A steering servo needs its underside closed against dust, 20,000 times a year. Measured from the centre of the joint (z up, lead at the −x end), the case above is 59 × 29 mm with 3 mm corners and 2 mm walls; these are free inside from x −18.5 to −10.5 on both sides and over y ±8 at the +x end. A 52.4 × 22.4 mm board, cut away to 3.3 mm from the axis of each case screw, has its underside at z −1, with screw heads 4 mm wide and 1.6 mm high at (−20.5, ±8.5), and needs support beyond x 0, where the case's round motor seat, a 1.6 mm wall of 24 mm bore about (12.5, 0) that is cut off and open beyond x 21.5, backs it from above. Six 2 × 40 mm screws, heads 3.5 × 1.4 mm, enter from below at x ±26.5 and −6.8, y ±11.5; their heads must be sunk and their tips reach z 37. A rubber boot grips the −x wall, 2 mm thick there, with an inner flange 10.4 mm wide down to z −1.5. Stay above z −5.

The cover is a shallow tray full of local seats, so I mould it in PA6-GF30, with everything drawing along z. It is 4 mm deep with a 1.4 mm floor, which leaves 1.6 mm under the board. The board's screw heads would just touch that floor, so two dimples give them 0.3 mm.

Four pads, 2.4 mm across, hold up the board's unscrewed end. The walls are 3 mm thick and swell into bosses at the screws. Each head sits 1.7 mm deep on 2.3 mm of plastic, which puts the tip at z 37.7. At the lead's end a pocket thins the wall to 2 mm for the boot, and a small chamfer leads it in between the flanges.

Lips 0.9 mm thick and 1.2 mm high stand 0.1 mm inside the case's free walls and locate the cover sideways and toward +x; toward −x only the screws stop it, with 0.2 mm of play in their holes. The outer bottom edge has a 1 mm radius.

CAD program (CadQuery, mm):

```python
"""Bottom cover, drawn from the middle of its underside; the joint from which the brief measures is at z = 4 here."""

import math
import cadquery as cq

LENGTH, WIDTH, CORNER_R = 59, 29, 3
BOTTOM_H = 4
Z_MIDDLE = BOTTOM_H
DRAFT = 1
LIP_DRAFT = 3
LEAD_IN = 0.3
SEAM = 0.2
INNER_R = 0.5
FLOOR_R = 0.4
LIP_T, LIP_H, LIP_PLAY = 0.9, 1.2, 0.1  # lips that locate one layer in the next
END_LIP = (-8, 8)
CASE_LIP = (-18.5, -10.5)
SCREW_CLEAR_D = 2.4
CORNER_X, SCREW_Y, MID_SCREW_X = LENGTH / 2 - CORNER_R, WIDTH / 2 - CORNER_R, -6.8
SCREWS = [(x, side * SCREW_Y) for x in (-CORNER_X, MID_SCREW_X, CORNER_X) for side in (-1, 1)]
MIDDLE_WALL = 2
BOARD_SCREWS = [(-20.5, side * 8.5) for side in (-1, 1)]
BOTTOM_EDGE_R, HEAD_MOUTH_D = 1, 5.1  # the mouths of the counterbores nick the rounded edge
BOTTOM_FLOOR_T, HEAD_ROOM_D, HEAD_ROOM_H, HEAD_BOSS_D, BOARD_PAD_D = 1.4, 3.9, 1.7, 6, 2.4
BOARD_PADS = [(x, y) for x in (4, 20.5) for y in (-9.7, 9.7)]  # they hold the board against the wall of the motor's seat
DIMPLE_D, DIMPLE_DEPTH = 4.6, 0.3  # room for the heads of the board's screws
BOOT_FLANGE_W = 10.4
BOOT_FLANGE_T = 1.4
BREAK = 0.2
BOARD_T = 1
Z_BOARD = Z_MIDDLE - BOARD_T  # screwed up against the middle case


def level(z):
    return cq.Workplane("XY", origin=(0, 0, z))


def hanging(outline, depth, taper, radius=0):
    """A prism that narrows downward from its outline, with that radius round its foot."""
    prism = level(BOTTOM_H).placeSketch(outline).extrude(depth, taper=taper)
    if radius:
        prism = prism.faces(">Z").edges().fillet(radius)
    return prism.mirror("XY", (0, 0, BOTTOM_H))


def drafted(diameter, height, degrees=DRAFT):
    """The radius that is left of a round face after that height of draft."""
    return diameter / 2 - height * math.tan(math.radians(degrees))


def cones(points, z, bottom_r, top_r, height):
    """Upright cones that stand at that level."""
    cone = cq.Solid.makeCone(bottom_r, top_r, height)
    return level(z).pushPoints(points).eachpoint(lambda loc: cone.moved(loc))


case_outline = cq.Sketch().rect(LENGTH, WIDTH).vertices().fillet(CORNER_R)

# The room inside the cover, between its screw bosses
room_outline = (
    cq.Sketch()
    .rect(LENGTH - 2 * CORNER_R, WIDTH - 2 * CORNER_R)
    .push(SCREWS)
    .circle(HEAD_BOSS_D / 2, mode="s")
    .reset()
    .vertices()
    .fillet(INNER_R)
)

flange_room = (
    cq.Sketch()
    .push([(MIDDLE_WALL - LENGTH / 2 + BOOT_FLANGE_T, 0)])
    .rect(2 * BOOT_FLANGE_T, BOOT_FLANGE_W + 2 * INNER_R)
    .reset()
    .vertices()
    .fillet(INNER_R)
)

# Lips that stand just inside the wall of the middle case
lip_inset = MIDDLE_WALL + LIP_PLAY + LIP_T / 2
lips = (
    level(BOTTOM_H)
    .pushPoints([(sum(CASE_LIP) / 2, side * (WIDTH / 2 - lip_inset)) for side in (-1, 1)])
    .rect(CASE_LIP[1] - CASE_LIP[0], LIP_T)
    .moveTo(LENGTH / 2 - lip_inset, 0)
    .rect(LIP_T, END_LIP[1] - END_LIP[0])
    .extrude(LIP_H, taper=LIP_DRAFT)
    .faces(">Z")
    .edges()
    .chamfer(BREAK)
)

cover = (
    hanging(case_outline, BOTTOM_H, DRAFT, BOTTOM_EDGE_R)
    .faces(">Z")
    .edges()
    .chamfer(SEAM)
    .cut(hanging(room_outline, BOTTOM_H - BOTTOM_FLOOR_T, DRAFT, FLOOR_R))
    # The wall is thinned to the case's, and led in between the boot's flanges
    .cut(hanging(flange_room, BOTTOM_H - BOTTOM_FLOOR_T - FLOOR_R, DRAFT))
    .edges(cq.NearestToPointSelector((MIDDLE_WALL - LENGTH / 2, 0, BOTTOM_H)))
    .chamfer(LEAD_IN)
    .union(lips)
    .union(cones(BOARD_PADS, BOTTOM_FLOOR_T, BOARD_PAD_D / 2, drafted(BOARD_PAD_D, Z_BOARD), Z_BOARD - BOTTOM_FLOOR_T))
    .cut(level(BOTTOM_FLOOR_T).pushPoints(BOARD_SCREWS).circle(DIMPLE_D / 2).extrude(-DIMPLE_DEPTH))
    .cut(cones(SCREWS, 0, HEAD_ROOM_D / 2, drafted(HEAD_ROOM_D, HEAD_ROOM_H), HEAD_ROOM_H))
    .cut(cones(SCREWS, 0, HEAD_MOUTH_D / 2, SCREW_CLEAR_D / 2, (HEAD_MOUTH_D - SCREW_CLEAR_D) / 2))
    .cut(level(0).pushPoints(SCREWS).circle(SCREW_CLEAR_D / 2).extrude(BOTTOM_H))
)

result = cover
```
